- The rotating core of a robot arm's base joint: it joins servo, bearing and arm. Datum: the joint's axis, heights from the bench, mm.
- Bearing 50 x 65 x 7, underside at z 41. The hub must not lift out of it.
- Servo horn below: disc 19 across, face at z 42, four M2 threads on a 14 circle, and in the middle a screw head 4.5 across and 2.5 high. The servo hangs from it. Screws are driven from above.
- On top at z 51 a 2 mm turntable, and the arm on that: M2 screws at (±18.3, ±10), two 2 mm dowels at (14.5, 16.5) and (-14.5, -16.5).
- A fixed cable duct passes through, radius 11.1 to 18.1, about 58° wide, up to z 50, its middle at -y. The hub turns ±135° round it.
- Carries a 3 x 16 steel stop pin at radius 21.5, at +x when the joint is at zero, tip at z 35, loaded with 135 N.
- Loads: 6 N down, 0.8 N m tilt, 2.9 N m stall torque.
- 200 needed yearly.

The cable duct decides this part. To turn ±135° round it, the hub needs a round-ended slot over 335°, which leaves a single spoke between the horn and the rim. At its narrowest the spoke is 5.9 mm wide and 6 mm high. Stall torque bends it at 2,900 / 35 mm³, about 80 MPa. That is too much for a printed resin but easy for 6061-T6.

The bearing seat, ring groove and 19.2 mm horn recess are turned in one chucking, so servo and bearing share an axis. A 53.5 mm shoulder rests on the inner ring, and a snap ring under the bearing keeps the hub from lifting. The well above is 37 mm across, which lets a screwdriver reach the horn screws.

The floor over the horn is 2.05 mm thick. Its four 3 mm holes take screws with 2 mm shoulders, so the heads clamp just before the shoulders land. The slot and the other holes are milled from above. The stop pin's hole is 2.99 mm, for a press fit.

CAD program (OpenSCAD, mm):

```openscad
// Hub.

$fn = 192;
eps = 0.01;

HORN_D = 19;
HORN_FACE = 17;
HORN_CIRCLE = 14;
HORN_HOLES = [for (a = [45, 135, 225, 315]) HORN_CIRCLE / 2 * [cos(a), sin(a)]];
PILOT_D = HORN_D + 0.2;
FITTED_D = 3;  // the horn screws have shoulders, which stand in reamed holes and carry the torque as dowels do
FITTED_L = 2;
HORN_SEAT = HORN_FACE + FITTED_L + 0.05;  // where their heads bear, from the servo's middle: they clamp the hub just before the shoulders land
CENTRE_HOLE = 4.8;
DOWEL_D = 2;
LEAD_IN = 0.5;
CORNERS = [[1, 1], [-1, 1], [-1, -1], [1, -1]];
TABLE_T = 2;
TABLE_TOP = 53;
TABLE_Z = TABLE_TOP - TABLE_T;
BEARING_D = 50;
BEARING_B = 7;
BEARING_Z = 41;
BEARING_TOP = BEARING_Z + BEARING_B;
INNER_SHOULDER_D = 53.5;
BASE_HORN = 42;  // face of the servo's horn, from the bench. The hub alone sets this height, as the servo hangs from it
BASE_SERVO = BASE_HORN - HORN_FACE;
HUB_RECESS = 4;
RING_GROOVE_D = 48.8;
RING_GROOVE_W = 1.6;
RING_W = 2.3;
HUB_FOOT = BASE_HORN - HUB_RECESS;
HUB_FLOOR = BASE_SERVO + HORN_SEAT;
HUB_SEAT_D = BEARING_D + 0.01;  // k5 in the inner ring
HUB_BORE = 37;
HUB_THREAD = 5.5;
HUB_DOWEL_DEPTH = 4;
TABLE_DOWELS = [for (s = [1, -1]) [14.5 * s, 16.5 * s]];
HUB_SLOT_R = 14.6;  // the slot passes round the cable duct over all of the joint's travel
HUB_SLOT_W = 7.8;
HUB_SLOT_ARC = 304;
STOP_R = 21.5;
STOP_HOLE = 2.99;
FOOT_SCREWS = [for (c = CORNERS) [18.3 * c[0], 10 * c[1]]];

function polar(r, a) = r * [cos(a), sin(a)];

// About the joint's axis, with its middle at -y.
module ring_slot(arc, width, r = HUB_SLOT_R) {
    steps = 125;
    end_steps = 48;
    start = -90 - arc / 2;
    end = start + arc;
    polygon(concat(
        [for (i = [0 : steps]) polar(r + width / 2, start + arc * i / steps)],
        [for (i = [1 : end_steps - 1]) polar(r, end) + polar(width / 2, end + 180 * i / end_steps)],
        [for (i = [0 : steps]) polar(r - width / 2, end - arc * i / steps)],
        [for (i = [1 : end_steps - 1]) polar(r, start) + polar(width / 2, start + 180 + 180 * i / end_steps)]
    ));
}

// A hole down from z.
module hole(d, depth, z = TABLE_Z) {
    translate([0, 0, z - depth])
        cylinder(d = d, h = depth + eps);
}

module through_hole(d) {
    translate([0, 0, HUB_FOOT - eps])
        cylinder(d = d, h = TABLE_Z - HUB_FOOT + 2 * eps);
}

module profile() {
    seat = HUB_SEAT_D / 2;
    shoulder = INNER_SHOULDER_D / 2;
    c = LEAD_IN;
    difference() {
        polygon([
            [0, BASE_HORN], [PILOT_D / 2, BASE_HORN], [PILOT_D / 2, HUB_FOOT],
            [seat - c, HUB_FOOT], [seat, HUB_FOOT + c],
            [seat, BEARING_TOP], [shoulder, BEARING_TOP], [shoulder, TABLE_Z],
            [HUB_BORE / 2, TABLE_Z], [HUB_BORE / 2, HUB_FLOOR], [0, HUB_FLOOR]
        ]);
        translate([RING_GROOVE_D / 2, BEARING_Z - RING_GROOVE_W])
            square([RING_W, RING_GROOVE_W]);
    }
}

module hub() {
    difference() {
        rotate_extrude() profile();

        translate([0, 0, HUB_FOOT - eps])
            linear_extrude(HUB_FLOOR - HUB_FOOT + 2 * eps)
                ring_slot(HUB_SLOT_ARC, HUB_SLOT_W);

        through_hole(CENTRE_HOLE);
        for (p = HORN_HOLES)
            translate(p) through_hole(FITTED_D);

        for (p = FOOT_SCREWS)
            translate(p) hole(2, HUB_THREAD + 1);  // M2
        for (p = TABLE_DOWELS)
            translate(p) hole(DOWEL_D, HUB_DOWEL_DEPTH + 1);

        translate([STOP_R, 0]) through_hole(STOP_HOLE);
    }
}

hub();
```
